Welding wire reaches a robot from a drum on the floor, through a plastic liner 8 mm thick. The liner has to be held high above the robot's turning body, clear of its cables.

1. Stands on a level milled pad, 28 mm across, with an M10 stud in its centre that stands 18 mm up.
2. Guides the liner level, 350 mm above the pad, give or take 5 mm. The liner must slide freely.
3. The liner tugs sideways with up to 50 N; the guide should give by less than 1 mm.
4. Total height at most 450 mm.
5. It turns with the robot, among spatter, and people reach past it.
6. Yearly need: 400.

A single round bar does it, with a hole near the top as the eye. I choose 6061-T6, which is light on a body that swings, and 26 mm diameter, which just fits the pad.

At the eye, 352 mm up, 50 N makes 17.6 N m at the foot. There the M10 thread hollows the bar, which leaves a section modulus of about 1,690 mm³ and a stress of 10 MPa. The bar bends by 50 × 352³ / (3 × 69,000 × 22,400) = 0.5 mm, within the limit.

The eye is drilled straight through at 10 mm, so the 8 mm liner slides with 2 mm of play. Left sharp, the eye's two rims would scrape the liner as it is pulled over them, so both are rounded to 2 mm. Above the eye the bar tapers from 26 to 10 mm and ends at 392 mm, with no square rim at the top. The thread in the foot is 21 mm deep, so the stud cannot bottom. But the post comes tight on the pad with its eye facing anywhere, and slackened to suit the liner it would rock. So steel shims under the foot, 25 mm across, set the heading, by 12° for each 0.05 mm. The eye is alike from both sides, so half a turn is enough: it takes 0.75 mm, which lifts the eye to 352.75 mm at most, still within the 5 mm allowed. Bright bar needs turning only at its ends.

CAD program (CadQuery, mm):

```python
"""Liner post."""

import math
import cadquery as cq

DRILL_POINT = 140
PITCH = {10: 1.5}


def tap_drill(d, depth):
    """Diameter and depth of the hole under a thread."""
    return d - PITCH[d], depth + 3 * PITCH[d]


POST = [(25, 0), (26, 0.5), (26, 368), (10, 392)]  # steel shims under its foot set the eye's heading
THREAD, THREAD_DEPTH = 10, 21
EYE, EYE_HEIGHT = 10, 352  # an eye for the liner that comes from a wire drum
EYE_ROUND = 2  # on both rims of the eye, which the liner is pulled over

drill, drill_depth = tap_drill(THREAD, THREAD_DEPTH)
point = drill / 2 / math.tan(math.radians(DRILL_POINT / 2))
tapped_hole = (
    cq.Workplane("XZ")
    .polyline([
        (0, 0),
        (THREAD / 2, 0),
        (THREAD / 2, THREAD_DEPTH),
        (drill / 2, THREAD_DEPTH),
        (drill / 2, drill_depth),
        (0, drill_depth + point),
    ])
    .close()
    .revolve(360, (0, 0), (0, 1))
)

eye = cq.Workplane("YZ").center(0, EYE_HEIGHT).circle(EYE / 2).extrude(20, both=True)

post = (
    cq.Workplane("YZ")  # the surface's seam is turned away from the eye
    .polyline([(0, POST[0][1]), *[(d / 2, h) for d, h in POST], (0, POST[-1][1])])
    .close()
    .revolve(360, (0, 0), (0, 1))
    .cut(tapped_hole)
    .cut(eye)
    .edges("%BSPLINE")  # only the eye's rims are neither lines nor circles
    .fillet(EYE_ROUND)
)

result = post
```
